- Grips a solder-wire needle and joins it to a flat support bar.
- Datum: the needle's axis.
- The needle is a 4 mm stainless tube. It must slide and turn for setting and then be locked.
- The support bar is 3 mm thick, and its front face lies 8 mm behind the axis. An M3 x 8 screw comes through it, at right angles to the needle, and so reaches 5 mm into this part. It must not touch the needle.
- The user locks the needle from the front with an M3 x 8 cap screw.
- Wire pushes along the needle with up to 10 N.
- The clamps sit 32 and 57 mm from a tip at 380 °C, among flux spatter.
- Each machine has two, so 600 a year.

A short round pin does both jobs. It is 8 mm across and 16 mm long, with the needle through its middle in a 4.1 mm cross hole.

One M3 thread runs right through the axis, so a single drilling and tapping serves both screws. From behind, the bar's screw reaches 5 mm in and stops 1 mm short of the needle. From the front, the cap screw meets the needle while its head is still 2 mm off the end face, so it always presses on the tube.

Beside the cross hole 1.95 mm of metal remains on each side. The flat end, 8 mm behind the needle's axis, seats the support bar.

Stainless 303 resists flux and heat and cuts freely, which matters for a small thread in 600 pieces. Bright bar already has the outside finish, so only the length, thread and cross hole are machined.

CAD program (CadQuery, mm):

```python
"""Needle clamp. The needle's axis is Y, through the origin; the pin lies along Z, with its front end at Z = 8 and the support bar's seat at Z = -8."""

import cadquery as cq

LINK_Y = 8
NEEDLE_D = 4
NEEDLE_CLAMP_D = 8

clamp = (
    cq.Workplane("XY")
    .circle(NEEDLE_CLAMP_D / 2)
    .circle(3 / 2)
    .extrude(LINK_Y, both=True)
)
needle = cq.Workplane("XZ").circle((NEEDLE_D + 0.1) / 2).extrude(NEEDLE_CLAMP_D / 2, both=True)

result = clamp.cut(needle)
```
